A thumb button at the top of a hand lever frees the lock that holds an aerator's tines up. It slides in a steel tube with a 19.4 mm bore, which ends 3 mm below the top of a rubber grip with a 20 mm opening. An M6 threaded rod comes up the tube to 19 mm below the grip's top and is locked by a nut under the button; the rod must move down 23 mm to free the lock, and the button may not sink below the grip. Allow 100 N from a gloved thumb, with rain and dust getting in. One is needed for each of 200 machines a year.

A stroke of 23 mm sets how far the button must stand out. I let it stand 25 mm proud, so that 2 mm remain above the grip when it is pressed fully.

It is acetal, which slides dry on steel and does not rust into the tube. At 200 a year it is turned from bar, since a mould would not pay.

The diameter is 18.5 mm, which leaves 0.9 mm in the bore for dust and an uneven tube. The length is 60 mm, so 32 mm stay inside the tube at rest and guide the button against a thumb that pushes off centre.

The M6 thread in its lower end is 18 mm deep, in a hole drilled to 22 mm. The rod enters by 16 mm, which is plenty for 100 N in plastic and leaves a little to adjust. Both ends have a 1.5 mm chamfer, for the thumb above and for easy entry below.

The part in CadQuery (millimetres):

```python
"""Button. z points up from the middle of its top face, which stands 25 mm above the grip's top at rest."""

import cadquery as cq

BUTTON_D = 18.5
BUTTON_L = 60
BUTTON_THREAD_L = 18

result = (
    cq.Workplane("XY")
    .circle(BUTTON_D / 2)
    .extrude(-BUTTON_L)
    .edges("%CIRCLE")
    .chamfer(1.5)
    .cut(
        cq.Workplane("XY", origin=(0, 0, -BUTTON_L))
        .circle(3)
        .extrude(BUTTON_THREAD_L)  # M6
    )
    .cut(
        cq.Workplane("XY", origin=(0, 0, -BUTTON_L))
        .circle(2.5)
        .extrude(BUTTON_THREAD_L + 4)
    )
)
```
